Design the moving plate of a treatment couch's cross slide; 12 are needed a year. It rides on four carriages, on two rails 645 mm apart. Measured from the first rail, along the couch's centreline:
- carriages at 0 and 645, 100 to each side, with M6 threads at 35 × 35 mm;
- the ball-nut holder at 95, with M6 threads at 48 × 22 mm;
- a lifting ram with rails, 200 × 90 mm, which passes through the plate at 375;
- a lift screw at 565, with a 37 mm washer on its end that also passes through;
- two upright tower plates, 25 mm thick, 72.5 to each side, with M12 threads at 310, 405, 500 and 590 and 10 mm dowels at 357 and 545.

Four M6 posts for a cover stand at 165 and 545, 135 to each side. The plate travels 150 each way; two limit sensors in the base below it, at 685 and 13 to each side, watch its underside. An earth lead ends on the plate. The load above is 450 kg, acting up to 1,120 mm from the first rail.

With the load 1,120 mm out, the plate pivots on the second rail and the first rail pulls it down with 4.4 × (1,120 − 645) / 645 = 3.2 kN. The weakest section is beside the ram's window, at the first tower screws. There the moment is 3.2 × 0.31 = 1.0 kN·m. The window and two 13.5 mm screw holes leave 199 mm of plate, which at 25 mm thickness gives 48 MPa. The thickness also keeps the slide stiff.

It is S355, 730 × 330 mm, laser-cut from 30 mm plate, milled on both faces to 25 mm and then drilled. Rolled plate can be bowed by millimetres, and the carriages need seats that lie in one plane within 0.05 mm. Its ends, 165 to each side, uncover a limit sensor at 165 − 13 = 152 mm, 2 past the travel. The ram's window is 216 × 104 mm, which leaves 8 mm at its ends and 7 mm at its sides. The screw's hole is 40 mm, so the 37 mm washer passes.

Carriage and nut screws sit in spot faces 2 mm deep, so their heads bear on clean metal. The dowel holes are reamed to 9.98 mm: these dowels hang from the plate and must grip. A separate M6 thread takes the earth lead.

The part in FreeCAD (millimetres):

```python
"""Cross plate. x runs along the couch from its swivel axis, so the first rail lies at x = 785; z = 0 is the underside."""

import FreeCAD as App
import Part
from FreeCAD import Vector

PLATE = 50
SEAT = 2
GUIDE_TOP, GUIDE_ALONG, GUIDE_ACROSS = 40, 35, 35


def grid(middle, dx, dy):
    """Four spots, dx by dy apart."""
    return [(middle[0] + x, middle[1] + y) for x in (-dx / 2, dx / 2) for y in (-dy / 2, dy / 2)]


def both(spots):
    """The spots and their mirror images in the first axis."""
    return [(x, side * y) for side in (1, -1) for x, y in spots]


BASE_FROM = 745
BASE_TO = 1490
CROSS_RAILS = (785, 1430)
CROSS_BLOCK = 100
SLIDE_T = 25
SLIDE_HALF = 165
CROSS_X = 880
TRAY_POSTS = both([(950, 135), (1330, 135)])
RAM_FROM = 1060
RAM_TO = 1260
TOWER_GROOVE = 3
TOWER_Y = PLATE / 2 - SEAT + GUIDE_TOP - TOWER_GROOVE
TOWER_T = 25
TOWER_SCREWS, TOWER_DOWELS = (1095, 1190, 1285, 1375), (1142, 1330)
LIFT_X = 1350
CLEAR = {3: 3.4, 4: 4.5, 5: 5.5, 6: 6.6, 8: 9, 10: 11, 12: 13.5, 16: 17.5, 20: 22}
TOOLING_D = 7.5  # holes that hold the plate while it is drilled


def drill(spots, z, d, depth=None):
    """Tools for plain holes from the face at z; without a depth, down to z = 0."""
    depth = depth or z
    return [Part.makeCylinder(d / 2, depth, Vector(x, y, z - depth)) for x, y in spots]


def span(x0, x1, y0, y1, height, radius):
    """A block between its edges, with rounded corners."""
    block = Part.makeBox(x1 - x0, y1 - y0, height, Vector(x0, y0, 0))
    return block.makeFillet(radius, [e for e in block.Edges if e.BoundBox.ZLength > height / 2])


CROSS_BLOCK_SPOTS = both([(x, CROSS_BLOCK) for x in CROSS_RAILS])
TOWER_FEET = both([(x, TOWER_Y + TOWER_T / 2) for x in TOWER_SCREWS])
TOWER_PINS = both([(x, TOWER_Y + TOWER_T / 2) for x in TOWER_DOWELS])
HOLDER_SCREWS = grid((CROSS_X, 0), 48, 22)
SLIDE_SCREWS = [p for spot in CROSS_BLOCK_SPOTS for p in grid(spot, GUIDE_ALONG, GUIDE_ACROSS)] + HOLDER_SCREWS
SPOT_FACE_D, SPOT_FACE, SLIDE_TOOLING, SLIDE_EARTH = 12, 2, both([(1000, 100), (1240, 120)]), (1440, -40)


def make_cross_plate():
    plate = span(BASE_FROM + 5, BASE_TO - 10, -SLIDE_HALF, SLIDE_HALF, SLIDE_T, 15)
    plate = plate.cut(span(RAM_FROM - 8, RAM_TO + 8, -52, 52, SLIDE_T, 8))
    holes = drill([(LIFT_X, 0)], SLIDE_T, 40)
    holes += drill(SLIDE_SCREWS, SLIDE_T, CLEAR[6])
    holes += drill(TOWER_FEET, SLIDE_T, CLEAR[12])
    holes += drill(TOWER_PINS, SLIDE_T, 9.98)  # reamed under size: these dowels hang
    holes += drill(SLIDE_TOOLING, SLIDE_T, TOOLING_D)
    holes += drill([*TRAY_POSTS, SLIDE_EARTH], SLIDE_T, 6)  # tapped holes
    plate = plate.cut(holes)
    return plate.cut(drill(SLIDE_SCREWS, SLIDE_T, SPOT_FACE_D, SPOT_FACE))


result = make_cross_plate()
Part.show(result)
```
